Each gripper has two of these swinging jaws, 8,000 a year in all. From the pivot axis, with the jaw upright: the pivot pin is 4.008 mm; a 3.014 mm drive pin, fixed in the jaw, lies 13 mm away, inward and 42° below level; finger holes for M3, a 3 mm dowel and M3 lie 1.7 mm outward at 15.2, 20.8 and 26.4 mm up. The jaw runs in a 5.05 mm fork and swings from 2° inward to 18° outward. A cover has a slot for it whose inner end is 12.8 mm from the pivot and should stay closed from below. It bears 90 N lengthwise and 3.6 N m about any axis, in a dry workshop. Bores under 3 mm can't be ground.

The flats and the pivot hole are wearing surfaces, so I choose 420 stainless, hardened. Blanks are punched over size and milled all round, then hardened and ground on both flats to 5 mm.

The blade is 10 mm wide. Its weakest section in side bending is at an M3 hole: 3.6 N m over 6.8 × 5²/6 mm³ gives about 130 MPa, low for this steel. The pivot hole has 0.03 mm of play in a hub of 5.8 mm radius. The drive hole is ground to 3.00 mm, the smallest possible, and the oversize pin gives the press fit.

Between arm and blade the edge follows an arc of 12.3 mm about the pivot. It sweeps 0.5 mm from the end of the cover's slot at every angle, so the slot never opens a view inside. A 2.5 mm fillet joins the arc to the blade.

The model, in build123d:

```python
"""Jaw."""

from math import acos, atan2, cos, degrees, radians, sin, sqrt
from build123d import *

HEIGHT = 101.9
EDGE = 0.3  # broken edges and lead-ins
RUN = 0.03
PIVOT_X = 16.3
PIVOT_Z = 72
PIVOT_D = 4
JAW_T, BLADE_W, BLADE_X = 5, 10, 18
KNEE_Z, HUB_R, GUARD_R, ROOT_R, TIP_R = 75.3, 5.8, 12.3, 2.5, 0.5  # the guard arc keeps the cap's slot shut
FINGER_Z, FINGER_PITCH, FINGER_DS = 92.8, 5.6, (3.2, 3, 3.2)  # two M3 screws and a 3 H8 dowel for the finger
ARM, ARM_DROP, ARM_R = 13, 42, 3.5  # length, degrees below level, end radius
DRIVE_PIN_D = 3
PIVOT_PIN_D = PIVOT_D + 0.008
ARM_END = (-ARM * cos(radians(ARM_DROP)), -ARM * sin(radians(ARM_DROP)))
PIN_HOLES = [((0, 0), PIVOT_PIN_D + RUN), (ARM_END, DRIVE_PIN_D)]
FINGER_HOLES = [((BLADE_X - PIVOT_X, FINGER_Z - PIVOT_Z + k * FINGER_PITCH), d) for k, d in zip((-1, 0, 1), FINGER_DS)]


def jaw_outline():
    """The jaw about its pivot: X outward, Y toward the tip."""
    inner, outer, tip = BLADE_X - PIVOT_X - BLADE_W / 2, BLADE_X - PIVOT_X + BLADE_W / 2, HEIGHT - PIVOT_Z
    knee, root = Vector(outer, KNEE_Z - PIVOT_Z), Vector(inner, sqrt(GUARD_R**2 - inner**2))
    at = lambda radius, angle: Vector(radius, 0).rotate(Axis.Z, angle)
    crank = degrees(atan2(knee.Y, knee.X) - acos(HUB_R / knee.length))
    belly = ARM_DROP - 180 + degrees(acos((HUB_R - ARM_R) / ARM))
    throat = at(GUARD_R, 180 + ARM_DROP - degrees(acos((ARM**2 + GUARD_R**2 - ARM_R**2) / (2 * ARM * GUARD_R))))
    heel = Vector(ARM_END) + at(ARM_R, belly)
    with BuildSketch() as plate:
        with BuildLine():
            Polyline(root, (inner, tip), (outer, tip), knee, at(HUB_R, crank))
            RadiusArc(at(HUB_R, crank), at(HUB_R, belly), HUB_R)
            Line(at(HUB_R, belly), heel)
            ThreePointArc(heel, Vector(ARM_END) + at(ARM_R, 180 + ARM_DROP), throat)
            RadiusArc(throat, root, GUARD_R)
        make_face()
        fillet([plate.vertices().sort_by_distance(p)[0] for p in (root, throat)], ROOT_R)
        fillet(plate.vertices().group_by(Axis.Y)[-1], TIP_R)
    return plate.sketch


with BuildPart() as jaw:
    extrude(jaw_outline(), JAW_T / 2, both=True)
    for centre, d in PIN_HOLES + FINGER_HOLES:
        with Locations(centre):
            Hole(d / 2)
    chamfer([e for f in jaw.faces().filter_by(Plane.XY) for w in f.inner_wires() for e in w.edges()], EDGE)

result = jaw.part
```
